One fence panel of a welding cell needs its filling sheet. People must see in without being dazzled, and it carries two control boxes. Datum: the frame's centreline and lower edge, seen from outside.

- Frame: 25 mm steel tube, 826 × 2,059 mm. The sheet lies on its inner face, taped and held by 6.3 mm screws at x ±300 on the rails, at heights 12.5, 1,045 and 2,046.5.
- Panel screws in the uprights, at x ±400.5 and heights 215 and 1,820, must stay reachable from inside through 12 mm holes.
- Box of 1.3 kg: M5 at x −357 and −221, height 1,235.
- Sensor of 0.16 kg: M5 at x −64 and −36, height 1,210.
- Spatter; 10 to 35 °C, fitted at about 20 °C.
- 50 a year.

Tinted polycarbonate dims the arc, lets people see in and doesn't shatter when struck. A 4 mm sheet is stiff enough between rails about 1 m apart, and its outline and holes are cut in one go.

The sheet is 798 × 2,059 mm. It overlaps each upright by 11 mm for the tape and stays 14 mm inside the frame's edge. Four 18 mm half-round notches in its sides leave the panel screws free, so the panel comes off with the sheet in place.

Polycarbonate grows about 0.055 mm per metre and kelvin more than steel. Between opposite corner screws, 2.12 m apart, 15 K makes 1.75 mm, or 0.87 mm at each end. The rail holes are drawn 8 mm for 6.3 mm screws, which gives 0.85 mm: slightly too little, with nothing left for misplaced holes. Before the sheet is made they must be enlarged to 9 mm, which gives 1.35 mm; the 12 mm screw heads still cover them.

The boxes need no such play, so their four holes are 5.5 mm, for M5 screws from outside.

The model, in FreeCAD:

```python
"""Reset infill, seen from outside. y is the height over the floor; the frame's lower edge is at y = 175."""

import FreeCAD as App
import Part
from FreeCAD import Vector

CLEAR = {3: 3.4, 4: 4.5, 5: 5.5, 6: 6.6, 8: 9, 10: 11, 12: 13.5, 16: 17.5}  # ISO 273, medium
FENCE_PITCH = 930
POST_TUBE = (60, 60, 2)
PANEL_TUBE, PANEL_GAP, PANEL_LOW, PANEL_HIGH, INFILL, INFILL_INSET = (25, 25, 2), 22, 175, 2234, 4, 20  # ISO 13857: a slot of 180 at most under a guard
PANEL_RAIL = 1220
INFILL_SCREWS, INFILL_HOLE = (-300, 300), 8  # along each rail; the holes must be enlarged to 9 to leave the sheet room to expand
STRAP_LEVELS = (390, 1995)
RESET_BOX, RESET_BOX_AT, FENCE_SWITCH, FENCE_SWITCH_AT = (172, 135, 150), (1684, 1410), (64, 50, 55), (1445, 1385)


def studs(spots, diameter, height):
    """Cylinders that stand on the plane."""
    cylinders = []
    for u, v in spots:
        base = Vector(u, v, 0)
        cylinder = Part.makeCylinder(diameter / 2, height, base)
        # The seam faces the nearer side edge, so that an edge notch stays one face
        cylinders.append(cylinder.rotated(base, Vector(0, 0, 1), 180) if u < 0 else cylinder)
    return cylinders


def plate(u0, v0, u1, v1, radius, thickness, *patterns):
    """A flat piece with groups of through holes (spots, diameter)."""
    piece = Part.makeBox(u1 - u0, v1 - v0, thickness, Vector(u0, v0, 0))
    corners = [e for e in piece.Edges if e.BoundBox.ZLength > thickness / 2]
    piece = piece.makeFillet(radius, corners)
    holes = []
    for spots, diameter in patterns:
        holes += studs(spots, diameter, thickness)
    return piece.cut(holes)


PANEL_WIDTHS = {"Side": FENCE_PITCH - POST_TUBE[0] - 2 * PANEL_GAP}
RAIL_LEVELS = (PANEL_LOW + PANEL_TUBE[1] / 2, PANEL_RAIL, PANEL_HIGH - PANEL_TUBE[1] / 2)
INFILL_SPOTS = [(u, z) for u in INFILL_SCREWS for z in RAIL_LEVELS]


def box_bolts(size):
    """The two M5 in the back of a bought box (width, height, depth)."""
    return [(way * (size[0] / 2 - 18), 0) for way in (-1, 1)]


def infill(kind, *mounts):
    """Tinted sheet; each mount is the place of a box along the fence, the way that the panel runs there, and the box's screws."""
    half = PANEL_WIDTHS[kind] / 2 - INFILL_INSET + 6
    spots = [(way * (x % FENCE_PITCH - FENCE_PITCH / 2 + u), z + v) for (x, z), way, bolts in mounts for u, v in bolts]
    notches = [(way * (PANEL_WIDTHS[kind] - PANEL_TUBE[0]) / 2, z) for way in (-1, 1) for z in STRAP_LEVELS]
    return plate(-half, PANEL_LOW, half, PANEL_HIGH, 3, INFILL, (INFILL_SPOTS, INFILL_HOLE), (notches, 18), (spots, CLEAR[5]))


result = infill("Side", (RESET_BOX_AT, -1, box_bolts(RESET_BOX)), (FENCE_SWITCH_AT, -1, box_bolts(FENCE_SWITCH)))
Part.show(result)
```
